A cover is needed for the wire terminals of a network jack, put on and taken off by hand. In mm, z is up from the deck it sits on, y back from the deck's middle.

1. Deck: 14.6 x 18. Two rows of towers, 5.9 high, 12.2 across outside, with a 6.2 channel between.
2. Eight wires, 0.9 to 1.0 thick, lie on the deck along x at y ±2.6 and ±6.1, and may stick out at the sides. Hold them down, inside the blades; the slots there are 1.35 wide from z 1.2 up, and narrow below that to a pinch 0.7 wide at z 0.6.
3. Blades: 0.45 thick, at x ±4.6, up to z 3.6.
4. Catch: a ledge on each middle tower's outer face, 2 long, 0.45 deep, its underside rising from z 1.35 inside to 2.05 at the face.
5. Cable of 5 to 5.5 leaves at the rear between jaws 4.2 high at y 8.35. Reversed, the cover must not shut.
6. Dust, -10 to +60 °C, UL 94 V-0.
7. Yearly need: 2,000,000.

Two springy skirts are enough to hold a dust cover, so it is one moulding in V-0 ABS. The skirts are 1.1 mm thick, and each has a barb 0.45 mm proud that snaps under a tower's ledge. The barbs are ramped both ways, so the cover also pulls off; a 0.6 mm gap under each skirt gives a fingernail a start. A window in the roof above each barb lets the mould's two halves form it without a slide.

Eight ribs, 1.2 mm square, reach down to 0.9 mm above the deck and hold each wire down in its slot, 0.15 mm clear of the blade. Notches 1.3 mm wide in the skirts let the wire ends out.

Two tongues 6 mm wide locate it in the channel. The rear one is arched over cable and jaws. The front one reaches down to 3.4 mm, so on a reversed cover it lands on the 4.2 mm jaws and that end stays 0.8 mm open.

CAD program (CadQuery, mm):

```python
"""Cap."""

import math

import cadquery as cq

DRAFT = 0.5
PLAY = 0.1
EDGE_R = 0.3
WALL = 1.1
NOSE_W = 14.6
LEAD_IN = 0.2
BLOCK_L = 18
ROW_X = 4.6
PAIR_Y = 4.35
WIRE_PITCH = 3.5
JAW_H = 4.2
WIRE_Y = [pair + side * WIRE_PITCH / 2 for pair in (-PAIR_Y, PAIR_Y) for side in (-1, 1)]
DETENT_Z = 1.4
DETENT_D = 0.45
DETENT_RAMP = 0.7
BLADE_T = 0.45
CAP_H, CAP_R, ROOF_T = 7.8, 1.5, 1.7
SKIRT_T = 1.1
NOTCH_W, NOTCH_H, PRY_H = 1.3, 1.9, 0.6
GROOVE_X, GROOVE_L, GROOVE_W, GROOVE_D = 2.6, 13.6, 2.2, 0.35
WINDOW_L, WINDOW_W, TONGUE_W = 1.6, 1, 6
RIB_W, RIB_T, WIRE_D, CABLE_D, TONGUE_Z = 1.2, 1.2, 0.9, 5.5, 3.4
SKIRT_X, ROOF_Z, TONGUE_Y = NOSE_W / 2 - SKIRT_T, CAP_H - ROOF_T, (BLOCK_L - WALL) / 2 - PLAY


def across(y):
    """The upright sketch plane at y, in x and z; it faces the front."""
    return cq.Workplane("XZ", origin=(0, y, 0))


def make_windows():
    """Through these the cap's barbs are moulded."""
    flare = 2 * CAP_H * math.tan(math.radians(DRAFT))
    window = (
        cq.Workplane("XY", origin=(SKIRT_X - (WINDOW_W + PLAY / 2) / 2, 0, DETENT_Z))
        .rect(WINDOW_W, WINDOW_L)
        .workplane(offset=CAP_H)
        .rect(WINDOW_W + flare, WINDOW_L + flare)
        .loft(ruled=True)
    )
    return window.mirror("YZ", union=True)


windows = make_windows()
cap = (
    cq.Workplane("XY")
    .rect(NOSE_W, BLOCK_L)
    .extrude(CAP_H, taper=DRAFT)
    .faces(">Z").edges("|Y").fillet(CAP_R)
    .faces(">Z").edges("|X").fillet(EDGE_R)
)
hollow = cq.Sketch().trapezoid(2 * SKIRT_X, ROOF_Z, 90 - DRAFT).vertices(">Y").fillet(EDGE_R)
cap = cap.cut(
    cq.Workplane("XZ", origin=(0, 0, ROOF_Z / 2)).placeSketch(hollow).extrude(BLOCK_L, both=True)
)

# wire notches, and a gap to pry it off by
notches = (
    cq.Workplane("YZ")
    .pushPoints([(y, 0) for y in WIRE_Y])
    .slot2D(2 * NOTCH_H, NOTCH_W, 90)
    .extrude(NOSE_W, both=True)
)
pry_gap = cq.Workplane("YZ").rect(2 * WIRE_Y[2], 2 * PRY_H).extrude(NOSE_W, both=True)
cap = cap.cut(notches).cut(pry_gap)

# tongues locate it in the cable channel; the rear one is arched over the cable and its jaws
tongues = (
    cq.Workplane("XY", origin=(0, 0, ROOF_Z))
    .rarray(1, 2 * TONGUE_Y, 1, 2)
    .rect(TONGUE_W, WALL)
    .extrude(TONGUE_Z - ROOF_Z)
)
jaws = across(BLOCK_L / 2).center(0, (JAW_H + PLAY) / 2).rect(TONGUE_W, JAW_H + PLAY).extrude(2 * WALL)
cable = across(BLOCK_L / 2).center(0, CABLE_D / 2).circle(CABLE_D / 2).extrude(2 * WALL)
cap = cap.union(tongues).cut(jaws).cut(cable)

# a rib holds each wire down in its pinch
ribs = (
    cq.Workplane("XY", origin=(0, 0, ROOF_Z))
    .workplane(invert=True)
    .pushPoints([(side * (ROW_X - BLADE_T / 2 - 1.5 * PLAY - RIB_W / 2), y) for side in (-1, 1) for y in WIRE_Y])
    .rect(RIB_W, RIB_T)
    .extrude(ROOF_Z - WIRE_D, taper=DRAFT)
    .faces("<Z").edges("|X").chamfer(LEAD_IN)
)
cap = cap.union(ribs)

# barbs, ramped both ways
barbs = (
    cq.Workplane("XZ")
    .polyline([(SKIRT_X, PRY_H), (SKIRT_X, DETENT_Z + DETENT_RAMP), (SKIRT_X - DETENT_D, DETENT_Z)])
    .close()
    .extrude(WINDOW_L / 2, both=True)
    .mirror("YZ", union=True)
)
cap = cap.cut(windows).union(barbs)

# finger grooves
r = (GROOVE_W ** 2 / 4 + GROOVE_D ** 2) / (2 * GROOVE_D)
end_y = (GROOVE_L - GROOVE_W) / 2
mid = r * math.sqrt(0.5)
groove = (
    cq.Workplane("XY", origin=(GROOVE_X, 0, CAP_H + r - GROOVE_D))
    .moveTo(0, -end_y - r)
    .threePointArc((mid, -end_y - mid), (r, -end_y))
    .lineTo(r, end_y)
    .threePointArc((mid, end_y + mid), (0, end_y + r))
    .close()
    .revolve(360, (0, 0), (0, 1))
)
cap = cap.cut(groove).cut(groove.mirror("YZ"))

result = cap
```
